- In a walking aid's spring joint, this roller follows a cam and passes its push to a plunger.
- Datum: the roller's axis and mid-plane.
- Cam: hardened track 3.8 mm wide, centred on the mid-plane and laid out for a roller of 14 mm diameter.
- Bearing: a drawn-cup needle bearing, 8 mm outside and 8 mm long, pressed in.
- Plunger: a fork 8.4 mm wide, its root 7.6 mm from the axis.
- Load: up to about 510 N from the cam, rolling back and forth with every step. Grease, no oil supply.
- Needed: 400 a year.

The bearing is 8 mm long but the track only 3.8 mm wide, so the roller has a narrow rim on a longer hub. The rim is 5 mm wide. With its 0.3 mm chamfers it keeps 4.4 mm of flat, which covers the track with 0.3 mm to spare on each side.

The hub is 11 mm in diameter and 8 mm long. It supports the thin needle cup over its full length with a 1.5 mm wall, and leaves 0.4 mm of side play in the fork. The 14 mm rim clears the fork's root by 0.6 mm.

100Cr6 is hardened through to 60 HRC, for the rolling contact outside. The roller is turned with stock left, hardened, then ground inside and out, so that tread and bearing seat run true to each other.

CAD program (CadQuery, mm):

```python
"""Cam roller. Runs on a needle bearing. Needles, track and the plunger's flanks get lithium grease before the joint is closed."""

import cadquery as cq

LEAD_IN = 0.3
NEEDLE_OD = 8
NEEDLE_L = 8
ROLLER_D = 14
ROLLER_W = 5
ROLLER_HUB = 11


def turned(points):
    """A body of revolution about Z from (radius, z) corners."""
    return cq.Workplane("XZ").polyline(points).close().revolve(360, (0, 0, 0), (0, 1, 0))


r, hub, half, end = ROLLER_D / 2, ROLLER_HUB / 2, ROLLER_W / 2, NEEDLE_L / 2
side = [(r, half - LEAD_IN), (r - LEAD_IN, half), (hub, half), (hub, end), (NEEDLE_OD / 2, end)]

result = turned([*side, *[(x, -z) for x, z in side[::-1]]])
```
